This piece ends a shotcrete pipe in a rim, so that the mixing section of the nozzle can be clamped on and taken off for cleaning.

- Pipe: 76.2 mm outside, 63.5 mm bore, joined permanently.
- Clamp: a bought two-bolt coupling for rims 122 mm across and 12 mm thick, with tapered backs. It reaches 18 mm back from the joint face and has a 106 mm opening.
- The mixing section carries the seal, an O-ring in a recess 93 mm across, which needs a flat face opposite.
- Wet concrete with coarse grains passes at 10 bar.
- 40 are needed a year.

Concrete packs behind any step, so the bore stays at 63.5 mm from end to end. The piece is turned from thick S355 tube that already has this bore; only the outside is cut. It is zinc plated.

At the pipe end it is 76.2 mm across, with a 2 mm chamfer that makes half of the weld groove. A cone then widens it to a 104 mm neck, which passes the coupling's 106 mm opening. The neck begins 25 mm behind the joint face, and the coupling needs 18.

The rim is 122 × 12 mm. Its back slopes 2 mm, so the coupling wedges the joint shut as its bolts are tightened. The front face is plain and flat for the O-ring.

Over the seal, 10 bar pushes with 1 MPa × π/4 × 93² = 6.8 kN. In the 6.35 mm wall it makes 5 MPa, so the rest is there for wear.

CAD program (build123d, mm):

```python
"""Inlet flare."""

from functools import cache
from build123d import *

PIPE_D = 76.2
PIPE_BORE = 63.5
FLARE_L = 55
MIXER_D = 104
RIM_D = 122
RIM_T = 12
RIM_TAPER = 2


def outline(*corners, on=Plane.XY):
    """A closed outline; a corner (x, y, r) is rounded."""
    with BuildSketch(on) as sketch:
        Polygon(*[corner[:2] for corner in corners], align=None)
        for x, y, r in (corner for corner in corners if len(corner) > 2 and corner[2]):
            fillet(sketch.vertices().sort_by_distance((x, y, 0))[0], r)
    return sketch.sketch


def spun(*profile, on=Plane.XY, mode=Mode.ADD):
    """Revolves corners (r, z) about the normal of a plane."""
    section = Plane(on.origin, x_dir=on.x_dir, z_dir=-on.y_dir)
    revolve(outline(*profile, on=section), Axis(on.origin, on.z_dir), mode=mode)


@cache
def make_inlet_flare():
    r, bore = PIPE_D / 2, PIPE_BORE / 2
    with BuildPart() as flare:
        spun((bore, 0), (r - 2, 0), (r, 2), (r, 6), (MIXER_D / 2, FLARE_L - RIM_T - 13), (MIXER_D / 2, FLARE_L - RIM_T - RIM_TAPER),
             (RIM_D / 2, FLARE_L - RIM_T), (RIM_D / 2, FLARE_L), (bore, FLARE_L))
    return flare.part


result = make_inlet_flare()
```
